A single shaft carries two camera pods, one at each end, through a fixed centre housing. Each pod weighs 4.5 kg with its middle 121 mm from the housing's centre, and a knock there may press it up or down with 300 N.

Distances run from that centre:
- Bearings, bore 25, from 54 to 61 on both sides.
- On the positive side a worm wheel, bore 25, from 26 to 54, with a 5 × 5 × 16 key centred at 39. It passes on 4 N m.
- Pod hubs, bore 22, from 61.5 to 87 on both sides, each with a 5 × 5 × 12 key at 77 and a 22 × 1.2 circlip outside it.

All keys point down. Three 3.5 mm leads come from below at −17 and must run inside to the pods, turning with the shaft. 60 a year; damp air at the ends.

The leads decide the form: the shaft is a tube, turned from 304 bar and bored 12 mm from both ends. They enter by an 11 mm eye on the keys' side at −17, where the diameter is 28 mm to make up for the hole. Bundled, they measure 7.5 mm. Sharp edges can cut the leads, so those of the eye, inside and out, and of the bore's mouths are rounded by 1 mm. The eye is narrower than the bore for this: at 13 mm it would leave ledges in the bore, 0.5 mm wide, too narrow for the rounding.

Diameters fall toward the ends, 28, 25 and 22 mm, so the wheel and bearings slide on over the stubs. The wheel is held between a shoulder at 26 and its bearing. The other shoulder stops 0.2 mm short, so the bearings are never pinched.

A knock and the pod's weight bend the stub with (300 + 44) × 59.5 = 20.5 N m. With its bore the stub has a section modulus of 953 mm³, which gives about 21 MPa. The thinnest wall is under the pod keys, 2 mm. If a hub bears only at its two ends, (87 − 71) / 25.5 = 63 % of the moment, 12.8 N m, still reaches the inner end of the key's seat. The seat leaves a section modulus of about 810 mm³ there, which gives 16 MPa, less than at the stub's root.

Circlip grooves, 21 mm across and 1.3 wide, lie just outside the hubs.

The model, in build123d:

```python
"""Tilt shaft. z runs along it from the housing's centre, and +x points down."""

import math
from typing import NamedTuple
from build123d import *

FORE = (1, 0, 0)
BOTH = (-1, 1)
LEAD_IN = 0.5  # chamfer of the shaft's ends and of the steps at the pod hubs
PITCH = {2: 0.4, 3: 0.5, 4: 0.7, 5: 0.8, 6: 1, 8: 1.25, 12: 1.5, 16: 1.5}


class Holes(NamedTuple):
    """Like holes that start at these spots, on a face that looks toward out."""

    spots: list
    out: tuple
    d: float
    depth: float
    kind: str = "drilled"  # or "tapped", "reamed"
    blind: bool = False
    sink: float = 0  # countersink's diameter

    @property
    def core(self):
        """A tapped hole's drill: its diameter and how deep it goes."""
        return math.ceil(round(self.d - PITCH[self.d], 2) * 10) / 10, self.depth + 2 * PITCH[self.d] * self.blind

    @property
    def middles(self):
        """Points on the holes' axes, half way in."""
        return [list(Vector(spot) - Vector(self.out) * self.depth / 2) for spot in self.spots]

    def places(self, lift=0):
        """Where screws stand whose heads bear so far above the face."""
        return [facing(Vector(spot) + Vector(self.out) * lift, self.out) for spot in self.spots]


def facing(spot, out):
    """A place whose z points toward out."""
    return Plane(origin=spot, z_dir=out).location


def drill(*patterns):
    for holes in patterns:
        with Locations(*holes.places()):
            Cylinder(holes.d / 2, holes.depth, align=(Align.CENTER, Align.CENTER, Align.MAX), mode=Mode.SUBTRACT)
            if holes.kind == "tapped" and holes.blind:
                Cylinder(holes.core[0] / 2, holes.core[1], align=(Align.CENTER, Align.CENTER, Align.MAX), mode=Mode.SUBTRACT)
            if holes.sink:
                Cone(holes.d / 2, holes.sink / 2, (holes.sink - holes.d) / 2, align=(Align.CENTER, Align.CENTER, Align.MAX), mode=Mode.SUBTRACT)


def outline(points, plane=Plane.XY):
    """A closed sketch through (u, v) or (u, v, corner radius)."""
    with BuildSketch(plane) as sketch:
        with BuildLine():
            Polyline(*[p[:2] for p in points], close=True)
        make_face()
        for u, v, radius in (p for p in points if len(p) > 2 and p[2] > 0):
            fillet(sketch.vertices().sort_by_distance((u, v, 0))[0], radius)
    return sketch.sketch


def chamfered(points):
    """A half section (diameter, z) or (diameter, z, chamfer) as plain (radius, z) points."""
    flat, out = [Vector(p[0] / 2, p[1]) for p in points], []
    for k, p in enumerate(points):
        steps = [(flat[j] - flat[k]).normalized() * p[2] for j in (k - 1, (k + 1) % len(flat))] if len(p) > 2 else [Vector()]
        out += [((flat[k] + step).X, (flat[k] + step).Y) for step in steps]
    return out


def hollow(outside, inside):
    """Joins two half sections that both run upward."""
    return [*outside, *reversed(inside)]


def turned(points, mode=Mode.ADD):
    """Revolves a half section about Z."""
    revolve(outline(chamfered(points), Plane.XZ), Axis.Z, mode=mode)


BEARINGS = {"6202": (15, 35, 11, 21.4), "6004": (20, 42, 12, 27), "6005": (25, 47, 12, 32), "6805": (25, 37, 7, 28.8), "6800": (10, 19, 5, 12.9)}


class Key(NamedTuple):
    """A DIN 6885 A key on the +x side of a shaft."""

    shaft: float
    width: float
    length: float
    middle: float

    @property
    def floor(self):
        return self.shaft / 2 - (self.width + 1) / 2

    @property
    def roof(self):
        """How far from the axis the hub's keyway reaches."""
        return self.floor + self.width + 0.3


def key_seat(key, mode=Mode.SUBTRACT):
    with BuildSketch(Plane.YZ.offset(key.floor)) as seat:
        with Locations((0, key.middle)):
            SlotOverall(key.length, key.width, rotation=90)
    extrude(seat.sketch, amount=key.width, mode=mode)


CIRCLIP_SLOT = 1.3
SLIP = 0.02
GEAR_FACE = 10
GEAR_BORE = 25
GEAR_END = 23
PAN_GEAR_Z = TILT_GEAR_X = 31
GEAR_KEY = Key(GEAR_BORE, 5, 16, PAN_GEAR_Z + 8)
TILT_BORE, TILT_SEAT, TILT_BEARING_WIDE, _ = BEARINGS["6805"]
TILT_BEARING_X = TILT_GEAR_X + GEAR_END
TILT_MIDDLE, TILT_STUB, TILT_SHOULDER, TILT_END, TILT_WAY, CABLE_EYE, CABLE_EYE_X = 28, 22, 61.5, 90.5, 12, 11, 17
CABLE_ROUND = 1  # radius of the edges that the leads bend over; the eye is narrower than the bore, so that its inner edge takes it all round
TILT_FLOAT = 0.2  # end play, so that the bearings are never pinched
POD_HUB_END = 87
POD_CLIP_GROOVE = 21
TILT_GEAR_KEY, POD_KEY = GEAR_KEY._replace(middle=TILT_GEAR_X + 8), Key(TILT_STUB, 5, 12, 77)
TILT_KEYS = [TILT_GEAR_KEY, POD_KEY, POD_KEY._replace(middle=-POD_KEY.middle)]
TILT_OUTSIDE = [
    (TILT_STUB - SLIP, -TILT_END, LEAD_IN), (TILT_STUB - SLIP, -TILT_SHOULDER), (TILT_BORE, -TILT_SHOULDER, LEAD_IN), (TILT_BORE, TILT_FLOAT - TILT_BEARING_X),
    (TILT_MIDDLE, TILT_FLOAT - TILT_BEARING_X),
    (TILT_MIDDLE, TILT_GEAR_X - GEAR_FACE / 2), (TILT_BORE, TILT_GEAR_X - GEAR_FACE / 2), (TILT_BORE, TILT_SHOULDER, LEAD_IN), (TILT_STUB - SLIP, TILT_SHOULDER),
    (TILT_STUB - SLIP, TILT_END, LEAD_IN),
]
TILT_EYE = Holes([(TILT_MIDDLE / 2, 0, -CABLE_EYE_X)], FORE, CABLE_EYE, TILT_MIDDLE / 2)
POD_CLIP_SLOTS = [sorted((way * POD_HUB_END, way * (POD_HUB_END + CIRCLIP_SLOT))) for way in BOTH]

with BuildPart() as shaft:
    # half a turn takes the surfaces' seams away from the eye, whose edges are rounded below
    add(Rot(0, 0, 180) * revolve(outline(chamfered(hollow(TILT_OUTSIDE, [(TILT_WAY, -TILT_END), (TILT_WAY, TILT_END)])), Plane.XZ), Axis.Z, mode=Mode.PRIVATE))
    for ends in POD_CLIP_SLOTS:
        turned(hollow(*([(d, z) for z in ends] for d in (TILT_BORE, POD_CLIP_GROOVE))), Mode.SUBTRACT)
    for key in TILT_KEYS:
        key_seat(key)
    drill(TILT_EYE)
    rims = shaft.edges().filter_by(GeomType.LINE, reverse=True)
    eye_rims = [edge for edge in rims if abs(edge.center().Z + CABLE_EYE_X) < CABLE_EYE]
    mouths = [edge for edge in rims.filter_by(GeomType.CIRCLE) if abs(edge.radius - TILT_WAY / 2) < 0.01]
    fillet([*eye_rims, *mouths], CABLE_ROUND)

result = shaft.part
```
